In the inlet of a pool robot's dirt tray, a soft flap must rise with the inflow and fall shut when the pump stops. This part clamps the flap's rear edge. Measured from the middle of the passage, at seat level, the opening ends 11.4 mm to the rear and the seat's rear wall stands at 25 mm; side walls stand 61 mm to each side. Three cored holes for 2.9 mm screws lie 18.8 mm to the rear, at the middle and 48 mm to each side. The flap is 1.5 mm silicone of 50 Shore A, 118 mm wide, with 5.3 mm holes there. It must swing up at least 50 degrees, must not fold over backward, and holds back 140 mm of water, about 3.5 N. Dirt and chlorinated water pass over it. One per robot, 20,000 a year.

Screws driven straight onto silicone would squeeze it without limit and make it bulge. The clamp therefore needs its own stop.

I use a moulded PP bar, 118 mm long, 9.5 mm wide and 2 mm thick, with three collars under it. The collars pass through the flap's holes and stand on the seat. They are 1.25 mm high, so at the screws the 1.5 mm sheet is squeezed by 0.25 mm, a sixth, however hard they are turned. That squeeze takes about 4 N per mm of bar, and 2 mm of PP can't stay straight under it over the 48 mm between screws: there the bar bows up and grips the flap lightly at most. This does no harm, as the collars hold the flap and the water above presses it on the seat.

The bar's front edge lies 15 mm from the passage's middle, which leaves the flap free to bend between there and the opening. At the rear edge two upright tabs, each 22 mm wide, rise 12 mm above the bar. They catch the flap at about 120 degrees, so it can't stay folded back. Collars and tabs all draw in one direction, and the mould has no slides.

The model, in CadQuery:

```python
"""Flap strip."""

import math
import cadquery as cq

DRAFT = 0.75
FLAP_ROOT = 14
STRIP_Y = 18.8
STRIP_SCREWS = (-48, 0, 48)
STRIP_T, COLLAR_D, COLLAR_H = 2, 5.2, 1.25
SIDES = (-1, 1)


def tan(degrees):
    return math.tan(math.radians(degrees))


def block(x0, x1, y0, y1, z0, z1, draft=DRAFT, radius=0):
    """An oblong at z0, narrowing by the draft on its way up to z1."""
    oblong = cq.Sketch().rect(abs(x1 - x0), y1 - y0)
    if radius:
        oblong = oblong.vertices().fillet(radius).reset()
    return (
        cq.Workplane("XY", origin=((x0 + x1) / 2, (y0 + y1) / 2, z0))
        .placeSketch(oblong)
        .extrude(z1 - z0, taper=draft)
    )


def post(x, y, z0, z1, d, draft=DRAFT):
    """A round boss or core pin, d across at z0 and narrowing toward z1; a negative draft widens it."""
    height = abs(z1 - z0)
    return cq.Workplane(
        obj=cq.Solid.makeCone(
            d / 2, d / 2 - height * tan(draft), height, cq.Vector(x, y, z0), cq.Vector(0, 0, z1 - z0)
        )
    )


def make_flap_strip():
    """Its collars stand on the tray, so that the screws squeeze the flap by a sixth and no more.
    z = 0 is the bar's underside, 1.25 above the seat; y runs to the rear from the passage's middle."""
    strip = block(-59, 59, FLAP_ROOT + 1, 24.5, 0, STRIP_T, 2, 2)
    for s in SIDES:
        strip = strip.union(block(s * 21, s * 43, 22.4, 24.3, 1, 14))
    for x in STRIP_SCREWS:
        strip = strip.union(post(x, STRIP_Y, 0, -COLLAR_H, COLLAR_D, 1))
    holes = (
        cq.Workplane("XY", origin=(0, 0, -COLLAR_H - 1))
        .pushPoints([(x, STRIP_Y) for x in STRIP_SCREWS])
        .circle(1.6)
        .extrude(STRIP_T + COLLAR_H + 2)
    )
    return strip.cut(holes)


result = make_flap_strip()
```
